This is the hinged upper half of a turnover waffle mould, 3,000 a year, baking at up to 230 °C; the datum is the centre of the parting plane, y forward, z up. The lower half has a cavity 185 across and 17 deep, and a rim 4 high from radius 95.4 to 98; its 78 mm wide arm carries 10 mm hinge shoulders at y −133, z 29, x ±39 to ±47, and the flange of a shaft, whose steel rear face at y −150.5 must stop the lid at 98°; the shaft, 24 across, runs back from it along x 0, z 0. In front, a cradle at y 100.5 to 117.5 takes a half journal of 18 radius, and an 8 mm handle rod at z 9 brings 6 N m; open, the part must block the head's turn at a fixed 6 mm pin (x −8.6, z 23.5, front end y −161.5). A 6.5 mm tubular heater of 600 W, its leads over the hinge, and a 94 mm radius cover go on the back, which also needs M4 threads for a limiter (y −28), the earth (y −45), a lead clip (y −72) and the beam that carries the cover (x ±72).

Heat has to spread evenly through a part that is lifted all day, so I die cast it in aluminium A380 round the heater and spray all but its covered back with PTFE. The heater lies in a rib 12 mm wide on the back.

The cavity matches the lower one. Its 32 studs have 12° of draft to release the waffle, and most are cored from behind to keep walls near 4 mm. A spigot of 95 mm radius sits inside the lower rim.

The hinge arm is a hollow hood that carries the leads. Its 10.4 mm holes let the plate float on the shoulders until the faces meet. Two tails reach 27 mm behind the hinge and land on the steel face at 98°. A 9 mm wide fin on top then stands about 1 mm beside the fixed pin and blocks the turn.

The front nose is cored on both sides of a 16 mm web, which holds the rod and its 3 mm cross pin.

The part in build123d (millimetres):

```python
"""Upper plate."""

from functools import cache
from math import cos, hypot, radians, sin, tan
from build123d import *

PLATE_R, CAVITY_R, DEPTH, WALL, RIM_H, SPIGOT_R = 98, 92.5, 17, 4, 4, 95
BACK, BAND_Z = DEPTH + WALL, RIM_H + 0.3
DRIP_R, DRIP_H = 94.8, 3                    # the band stands over the cover's flange, and overflow drips off it
DRAFT, CORE_DRAFT, SLIDE_DRAFT, STUD_DRAFT = 1.5, 3, 2, 12
STUD, STUD_FIRST, STUD_PITCH, STUD_GAP, STUD_CORNER, STUD_FIELD_R, RIB = 17, 20, 26, 3, 4.2, 86, 5.5
NOSE_R, NOSE_END, BOSS_END, BOSS_SIDE = 18, 122, 131, 8
NOSE_WALL, NOSE_FLOORS = 3, (97, 100.5)     # the rod's hole and the hollows beside it are cored from the nose's end to these y, clear of batter and cradle
HINGE_Y, HINGE_Z, OPEN = -133, 29, 98
HOOD_HALF, HOOD_TOP, HOOD_REAR, HOOD_IN, EAR_BOTTOM = 47, 53, HINGE_Y - 13, 41.5, 5
HOOD_UNDER = [(-99, BACK), (-111.5, 16.5), (-118, EAR_BOTTOM)]          # arc of its underside
TAIL_L, TAIL_X = 27, (13.5, 42.5)           # the lid's stops reach so far behind the hinge, on both sides of the shaft
FIN, FIN_Y = (9, 11, 12), HINGE_Y - 3.5     # with the lid open it stands beside the stop pin, and locks the flip
ARM_REAR = HINGE_Y - 13.5
NECK_HALF, NECK_TOP, NECK_R = 35, 46, 86
EAR_HOLE = 10.4                             # the lid floats, so that the rims meet all round
HEATER_D, HEATER_HALF, HEATER_CORNER, HEATER_END, HEATER_BEND = 6.5, 59, 14, 20, 8
HEATER_Z = BACK + 2
HEATER_TOP = BACK + 15
HEATER_RIB = (12, 7.5)                      # the heater is cast into this rib
BOSS_Z = BACK + 8
BEAM_X = 72
LIMITER_Y = -28
EARTH_Y = -45
LEAD_Y = -72
SCREW_BOSSES = [(BEAM_X, 0), (-BEAM_X, 0), (0, LEAD_Y), (0, EARTH_Y)]
BOSSES = SCREW_BOSSES + [(0, LIMITER_Y)]
M4_TAP = (4, 3.3, 10.5, 12)
ROD_Z = 9
ROD_HOLE, ROD_START = 8.1, 102              # the rod bottoms in its hole
PIN_Y = 125.5
PIN_D = 3
FLANGE_T = 4
UP = (Align.CENTER, Align.CENTER, Align.MIN)
DOWN = (Align.CENTER, Align.CENTER, Align.MAX)
CUT = Mode.SUBTRACT
Y = Vector(0, 1, 0)
Z = Vector(0, 0, 1)
REAR = Plane.XZ


def slope(run, angle):
    return run * tan(radians(angle))


def turned(points):
    """A body of revolution about z, from its (r, z) outline."""
    with BuildPart() as p:
        with BuildSketch(Plane.XZ):
            with BuildLine():
                Polyline(points, close=True)
            make_face()
        revolve(axis=Axis.Z)
    return p.part


def drilled(d, depth):
    """A blind hole that goes down from z = 0."""
    return turned([(0, 1), (d / 2, 1), (d / 2, -depth), (0, -depth - 0.3 * d)])


def tapped(size, drill, tap_depth, depth):
    """A tapped hole that goes down from z = 0."""
    thread = [(0, 1), (size / 2, 1), (size / 2, -tap_depth)]
    pilot = [(drill / 2, -tap_depth), (drill / 2, -depth), (0, -depth - 0.3 * drill)]
    return turned(thread + (pilot if depth > tap_depth else [(0, -depth)]))


def heater_path():
    h = HEATER_HALF
    points = [(HEATER_END, -h, HEATER_TOP), (HEATER_END, -h, HEATER_Z), (h, -h, HEATER_Z), (h, h, HEATER_Z)]
    points += [(-x, y, z) for x, y, z in reversed(points)]
    with BuildLine() as path:
        FilletPolyline(points, radius=[HEATER_BEND] + 4 * [HEATER_CORNER] + [HEATER_BEND])
    return path.wire()


@cache
def waffle_room():
    """The hollow of one plate: four quadrants of tapered studs."""
    grid = [STUD_FIRST + k * STUD_PITCH for k in range(3)]
    with BuildPart() as studs:
        with BuildSketch(Plane.XY.offset(DEPTH)):
            with Locations(*[(x, y) for x in grid for y in grid if hypot(x, y) < PLATE_R]):
                Rectangle(STUD - 2 * STUD_CORNER, STUD - 2 * STUD_CORNER)
            Circle(STUD_FIELD_R - STUD_CORNER, mode=Mode.INTERSECT)
            offset(amount=STUD_CORNER)
        extrude(amount=STUD_GAP - DEPTH, taper=STUD_DRAFT)
        fillet(studs.edges().group_by(Axis.Z)[0], 0.8)
    with BuildPart() as p:
        Cone(CAVITY_R, CAVITY_R - slope(DEPTH, 4), DEPTH, align=UP)
        for plane in (Plane.XZ, Plane.YZ):
            with BuildSketch(plane):
                Polygon((-1.2, 0.5), (1.2, 0.5), (RIB / 2, DEPTH), (-RIB / 2, DEPTH), align=None)
            extrude(amount=PLATE_R, both=True, mode=CUT)
        fillet([e for e in p.edges() if e.bounding_box().max.Z > DEPTH - 0.1], 1.2)
        with PolarLocations(0, 4):
            add(studs.part, mode=CUT)
        fillet([e for floor in p.faces().group_by(Axis.Z)[-1] for root in floor.inner_wires() for e in root.edges()], 1.2)
    return p.part


def heater_rib():
    width, height = HEATER_RIB
    with BuildPart() as p:
        for s, mode in ((1, Mode.ADD), (-1, CUT)):
            with BuildSketch(Plane.XY.offset(BACK)):
                RectangleRounded(2 * HEATER_HALF + s * width, 2 * HEATER_HALF + s * width, HEATER_CORNER + s * width / 2)
            extrude(amount=height, taper=s * 2 * CORE_DRAFT, mode=mode)
        fillet(p.edges().group_by(Axis.Z)[-1], 4)
        with Locations((0, -HEATER_HALF, BACK)):
            Box(2 * HEATER_END, 2 * width, height, align=UP, mode=CUT)
        with BuildSketch(Plane.XY.offset(BACK)):        # round the heater's rising ends
            with Locations(*[(s * (HEATER_END + HEATER_BEND / 4), -HEATER_HALF) for s in (1, -1)]):
                SlotCenterToCenter(HEATER_BEND / 2, width + 1)
        extrude(amount=HEATER_Z + HEATER_BEND + 0.5 - BACK, taper=CORE_DRAFT)
    return p.part


def plate_back(bosses):
    """Adds the drip edge, the screw bosses and the heater's rib, and cores the studs out."""
    outside = PLATE_R - slope(BACK, DRAFT)
    add(turned([(DRIP_R, BACK), (outside, BACK), (outside - 0.2, BACK + DRIP_H), (DRIP_R + 0.3, BACK + DRIP_H)]))
    with Locations(*[(x, y, BACK) for x, y in bosses]):
        Cone(4.8, 4.4, BOSS_Z - BACK, align=UP)
    add(heater_rib())
    grid = [s * (STUD_FIRST + k * STUD_PITCH) for k in range(3) for s in (1, -1)]
    with BuildPart(mode=Mode.PRIVATE) as pockets:
        with BuildSketch(Plane.XY.offset(BACK)):
            with Locations(*[(x, y) for x in grid for y in grid if hypot(x, y) < STUD_FIELD_R - STUD / 2]):
                RectangleRounded(11, 11, 4)
        extrude(amount=STUD_GAP + WALL - BACK, taper=STUD_DRAFT)
    add(pockets.part, mode=CUT)


def arm_plan(half, neck, rear):
    """An arm seen from above: full width at the hinge, narrowing to the neck."""
    side = [(half, rear), (half, -113), (neck, -94), (neck, -70)]
    with BuildSketch() as s:
        with BuildLine():
            FilletPolyline(side + [(-x, y) for x, y in reversed(side)], radius=[20, 12, 2, 2, 12, 20])
            Line((-half, rear), (half, rear))
        make_face()
    return s.sketch


def duct_plan(half, rear):
    """The way for the leads through an arm, seen from above."""
    side = [(half, rear), (half - slope(-114 - rear, SLIDE_DRAFT), -114), (NECK_HALF - 5, -95), (NECK_HALF - 6, -70)]
    with BuildSketch() as s:
        Polygon(side + [(-x, y) for x, y in reversed(side)], align=None)
    return s.sketch


def neck_end():
    return turned([(0, 0), (NECK_R - 1, 0), (NECK_R + 1.5, HOOD_TOP), (0, HOOD_TOP)])


def neck_lip(start):
    """Narrows an arm's mouth to a slot that passes leads but no finger."""
    return Pos(Z=start) * ring(NECK_R, 2 * (NECK_R + WALL), NECK_TOP)


def nose(end):
    """Half of the front journal."""
    with BuildPart() as p:
        with BuildSketch(REAR.offset(-CAVITY_R)):
            Circle(NOSE_R)
            Rectangle(2 * NOSE_R, NOSE_R, align=(Align.CENTER, Align.MIN), mode=Mode.INTERSECT)
        extrude(amount=CAVITY_R - end)
    return p.part


def nose_core(end, floor, web=0):
    """The hollow in a nose; a web is left for the handle's rod."""
    with BuildPart() as p:
        with BuildSketch(REAR.offset(-end)) as s:
            Circle(NOSE_R - NOSE_WALL)
            with Locations((0, NOSE_WALL)):
                Rectangle(2 * NOSE_R, NOSE_R, align=(Align.CENTER, Align.MIN), mode=Mode.INTERSECT)
            if web:
                Rectangle(web, 2 * NOSE_R, mode=CUT)
            fillet(s.vertices(), 1.5)
        extrude(amount=end - floor, dir=-Y, taper=DRAFT)
    return p.part


def upper_nose_core():
    """A hollow on each side of the web, and the cored hole that is drilled out for the rod."""
    with BuildPart() as p:
        add(nose_core(BOSS_END, NOSE_FLOORS[1], 2 * BOSS_SIDE))
        with Locations(Pos(0, BOSS_END, ROD_Z) * Rot(-90, 0, 0)):
            Cone(2.9, 3.8, BOSS_END - NOSE_FLOORS[0], align=DOWN)
    return p.part


def hood_duct():
    ceiling = HOOD_TOP - WALL
    with BuildPart() as p:
        with BuildSketch(Plane.YZ):
            with BuildLine():
                Polyline((-120, BACK + 1), (-70, BACK + 3), (-70, NECK_TOP - 4.5), (-93, NECK_TOP - 3.5),
                         (-112, ceiling - 1), (HOOD_REAR, ceiling), (HOOD_REAR, 0), (-122.5, 1), close=True)
            make_face()
        extrude(amount=HOOD_HALF, both=True)
        extrude(duct_plan(HOOD_IN, HOOD_REAR), amount=HOOD_TOP, dir=Z, mode=Mode.INTERSECT)
        add(neck_lip(BACK + 13.5), mode=CUT)
        add(neck_end(), mode=CUT)
    return p.part


def hood():
    """The lid's hinge arm, before it is hollowed."""
    with BuildPart() as p:
        with BuildSketch(Plane.YZ):
            with BuildLine():
                Polyline(HOOD_UNDER[-1], (HOOD_REAR, EAR_BOTTOM), (HOOD_REAR, HOOD_TOP))
                FilletPolyline((HOOD_REAR, HOOD_TOP), (-111, HOOD_TOP), (-93, NECK_TOP), (-70, NECK_TOP), radius=20)
                Polyline((-70, NECK_TOP), (-70, BACK), HOOD_UNDER[0])
                ThreePointArc(HOOD_UNDER)
            make_face()
        extrude(amount=HOOD_HALF, both=True)
        extrude(Pos(Z=EAR_BOTTOM) * arm_plan(HOOD_HALF, NECK_HALF + 0.5, HOOD_REAR - 5), amount=HOOD_TOP, dir=Z, taper=DRAFT, mode=Mode.INTERSECT)
        fillet([e for e in p.edges() if e.bounding_box().min.Z > NECK_TOP - 1 and e.bounding_box().size.Y > 1 and e.bounding_box().max.Y < -71], 3)
        add(neck_end(), mode=CUT)
    return p.part


def tail_edge():
    """(y, z) of the edge with which the open lid lies on the back of the shaft's flange."""
    behind, c, s = HINGE_Y - ARM_REAR + FLANGE_T, cos(radians(OPEN)), sin(radians(OPEN))
    return HINGE_Y - TAIL_L, HINGE_Z + (behind - TAIL_L * c) / s


def hood_tails():
    (y, z), (inner, outer) = tail_edge(), TAIL_X
    with BuildPart() as p:
        with BuildSketch(Plane.YZ):
            Polygon((HOOD_REAR, HOOD_TOP - WALL), (HOOD_REAR, HOOD_TOP), (y + 0.3, z + WALL), (y, z), align=None)
        extrude(amount=HOOD_HALF, both=True)
        with BuildSketch(Plane.XY.offset(HOOD_TOP - WALL)):
            with GridLocations(outer + inner, 0, 2, 1), Locations((0, HOOD_REAR)):
                Rectangle(outer - inner, 2 * TAIL_L)
        extrude(amount=2 * WALL, taper=CORE_DRAFT, mode=Mode.INTERSECT)
    return p.part


def rim_room():
    """Where the lower plate's rim lies when the lid is shut."""
    return turned([(0, 0), (PLATE_R + 1, 0), (PLATE_R + 0.6, BAND_Z), (0, BAND_Z)])


def upper_casting():
    with BuildPart() as p:
        add(turned([(0, 0), (SPIGOT_R - 0.3, 0), (SPIGOT_R, BAND_Z), (PLATE_R, BAND_Z), (PLATE_R - slope(BACK - BAND_Z, DRAFT), BACK), (0, BACK)]))
        with BuildPart():       # under the hood the rim's draft is turned round
            with Locations((0, 0, BAND_Z)):
                Cone(PLATE_R, PLATE_R + 0.6, BACK - BAND_Z, align=UP)
            with Locations((0, -PLATE_R)):
                Box(2 * NECK_HALF + 0.6, 20, BACK, align=UP, mode=Mode.INTERSECT)
        plate_back(BOSSES)
        add([hood(), hood_tails()])
        add(hood_duct(), mode=CUT)
        with BuildSketch(Plane.XY.offset(HOOD_TOP)):
            with Locations((0, FIN_Y)):
                RectangleRounded(*FIN[:2], 2)
        extrude(amount=FIN[2], taper=CORE_DRAFT)
        add(nose(BOSS_END).cut(rim_room()))
        with BuildSketch():
            with Locations((BOSS_SIDE, NOSE_END)):
                Rectangle(NOSE_R, NOSE_R, align=Align.MIN)
        extrude(amount=NOSE_R, taper=-DRAFT, mode=CUT)
        add([upper_nose_core(), waffle_room()], mode=CUT)
    return p.part


def ring(bore, outside, height):
    return turned([(bore / 2, 0), (outside / 2, 0), (outside / 2, height), (bore / 2, height)])


def heater_tube():
    path = heater_path()
    with BuildPart() as p:
        with BuildSketch(Plane(path @ 0, z_dir=path % 0)):
            Circle(HEATER_D / 2)
        sweep(path=path)
    return p.part


with BuildPart() as bores:
    with Locations(*[(x, y, BOSS_Z) for x, y in BOSSES]):
        add(tapped(*M4_TAP))
    with Locations((0, HINGE_Y, HINGE_Z)):
        Cylinder(EAR_HOLE / 2, 2 * HOOD_HALF, rotation=(0, 90, 0))
    with Locations(Pos(0, BOSS_END, ROD_Z) * Rot(-90, 0, 0)):
        add(drilled(ROD_HOLE, BOSS_END - ROD_START))
    with Locations((0, PIN_Y, ROD_Z)):
        Cylinder(PIN_D / 2, 2 * NOSE_R, rotation=(0, 90, 0))
with BuildPart() as p:
    add(upper_casting())
    add([bores.part, heater_tube()], mode=CUT)

result = p.part
```
